We need the leg that stands at each end of a folding log sawhorse, crossed with an identical mate. We work in wood. All sizes run from the pivot axis.

- Pivot: an M10 x 80 carriage bolt with a 10 mm square neck, driven in to grip. It passes through both legs, a 2 mm washer and a 10 mm nut.
- Open: axis 527.5 mm above paving, leg 27° from upright, mate leaning the other way. Logs of 60 to 300 mm lie between them.
- Rails: two, seated 27 mm from the axis on the log-side face, centred 42 and 300 mm below it. Each has two 4 mm wood screws, 15 mm either side of centre, reaching 24 mm in.
- Folded, other rails touch the opposite face, also at 27 mm.
- Load: 1,190 N square to the log face, 289 mm up.
- Length: 1,150 mm at most.

Used in damp yards; 12,000 a year.

The rails on both sides fix the depth at 54 mm. The bolt limits the thickness: two 32 mm legs, washer and nut take 76 mm and leave 4 mm of thread. In beech, 344 Nm at the pivot hole gives about 22 MPa, against a mean strength near 120.

The leg is sawn from planed stock with R4 edges. Its sole is cut 27° off square, centred 592 mm down (527.5 / cos 27°), so that it lies flat.

A 300 mm log touches about 292 mm up, so a 414 mm horn leaves some 120 mm above it. Over the last 125 mm the log side slopes back 36 mm, which widens the mouth from about 328 to 392 mm. The tip stays 18 mm wide with R2 corners, not a feather edge. Overall length is 1,020 mm.

The 10.5 mm pivot hole clears the thread, yet the neck's 14.1 mm corners bite. Screw pilots are 2.8 mm, drilled 26 mm deep.

The model, in CadQuery:

```python
"""Long leg."""

from math import radians, tan
import cadquery as cq

LEAN = 27  # of each leg from upright, open
LEG_W, LEG_T, LEG_R = 54, 32, 4
HORN = 414
FOOT = 592  # to the middle of the sole
TAPER = 125
TIP_W, TIP_R = 18, 2
PIVOT_HOLE = 10.5  # for a DIN 603 M10 carriage bolt, whose square neck is driven into the wood
PILOT_D = 2.8  # for wood screws of 4 mm
PILOT_DEPTH = 26
UPPER_RAIL = 42
LOWER_RAIL = 300
SCREW_ROWS = (-15, 15)  # across the rail
PILOTS = [-rail + row for rail in (UPPER_RAIL, LOWER_RAIL) for row in SCREW_ROWS]
length = FOOT
mitre = LEAN

edge, toe = LEG_W / 2, LEG_W / 2 * tan(radians(mitre))
side = (
    cq.Workplane("YZ")
    .polyline([(-edge, -length - toe), (edge, -length + toe), (edge, HORN), (edge - TIP_W, HORN), (-edge, HORN - TAPER)])
    .close()
    .extrude(LEG_T, both=True)
    .edges("|X and >Z")
    .fillet(TIP_R)
)
pivot = cq.Workplane("YZ").circle(PIVOT_HOLE / 2).extrude(LEG_T, both=True)
pilots = (
    cq.Workplane("XZ", origin=(0, -edge, 0))
    .pushPoints([(0, z) for z in PILOTS])
    .circle(PILOT_D / 2)
    .extrude(-PILOT_DEPTH)
)

result = (
    cq.Workplane("XY", origin=(0, 0, -length - toe))
    .box(LEG_T, LEG_W, HORN + length + toe, centered=(True, True, False))
    .edges("|Z")
    .fillet(LEG_R)
    .intersect(side)
    .cut(pivot)
    .cut(pilots)
)
```
